Two taper roller bearings sit back to back on a robot's crank pin, and their clearance depends on how far apart their inner rings are held. Please design the piece that holds them apart.

The pin is 40 in diameter. The inner rings' facing ends are nominally 23 apart, 11.5 either side of the joint's middle, and run from 40 to 48 across. The true gap varies from set to set, and is measured before assembly. Around the pin, the rod's bore between the bearings is 50 and swings relative to it, so nothing may touch there.

An M12 screw clamps rings and spacer with up to 50 kN. There is grease, and no other load. One per robot, 400 a year.

Length is the only dimension that matters, and it differs for each pair of bearings. So this is a plain ring, turned from C45 tube and faced to 0.015 mm over the measured gap, 23 mm nominal. That replaces a stack of shims.

The bore is 40.5, which slides over the pin without locating on it. The outside is 46: it stays within the rings' 48 mm faces and clears the swinging 50 mm bore by 2 mm all round.

That leaves a 2.75 mm wall. After the 0.5 mm chamfers each end face has about 238 mm², so 50 kN of clamping gives 210 MPa. C45 bears this without yielding, but the ring still springs shorter when the screw is tightened: 50 kN on the 374 mm² of its full section takes 0.015 mm off 23 mm. That would tighten the bearings, so it is added when the ring is faced. Hardening would only make facing to size harder.

The model, in build123d:

```python
"""Crank spacer. Its length sets the two taper rollers of a rod end."""

from collections import namedtuple
from build123d import *

Bearing = namedtuple("Bearing", "name bore outside width cup", defaults=[0])
ELBOW_BEARING = Bearing("32008", 40, 68, 19, 14.5)
CRANK_BEARING = ELBOW_BEARING
PIN_FACE, SEALING_DISC = 30, 0.5  # the outer faces of the rod bearings' sealing discs, and their thickness


def section(points, edge=0):
    """A half section through corners (r, z), with its outside corners chamfered."""
    corners, turn = [], sum(a[0] * b[1] - a[1] * b[0] for a, b in zip(points, points[1:] + points[:1]))
    for before, here, after in zip(points[-1:] + points, points, points[1:] + points[:1]):
        here, back, on = Vector(here), Vector(before) - Vector(here), Vector(after) - Vector(here)
        if edge and here.X and on.cross(back).Z * turn > 0 and abs(back.dot(on)) < 1e-6 and min(back.length, on.length) > 1.9 * edge:
            corners += [here + back.normalized() * edge, here + on.normalized() * edge]
        else:
            corners.append(here)
    return Face(Wire.make_polygon([(c.X, 0, c.Y) for c in corners]))


def steps(z, *lengths):
    """Corners of a stepped shaft or bore that starts at z: each length is (diameter, where it ends)."""
    corners = []
    for d, end in lengths:
        corners += [(d / 2, z), (d / 2, end)]
        z = end
    return corners


def turn(outside, inside=None, edge=0.5, mode=Mode.ADD):
    """Revolves the section between an outside and a bore, both listed from the same end."""
    inside = inside or [(0, outside[0][1]), (0, outside[-1][1])]
    revolve(section(outside + inside[::-1], edge), Axis.Z, mode=mode)


def rod_cup(bearing):
    """Where the back of a cup lies in an eye of the rod."""
    return PIN_FACE - SEALING_DISC - bearing.width


bearing = CRANK_BEARING

half = rod_cup(bearing) + 1
with BuildPart() as spacer:
    turn(steps(-half, (bearing.bore + 6, half)), steps(-half, (bearing.bore + 0.5, half)))

result = spacer.part
```
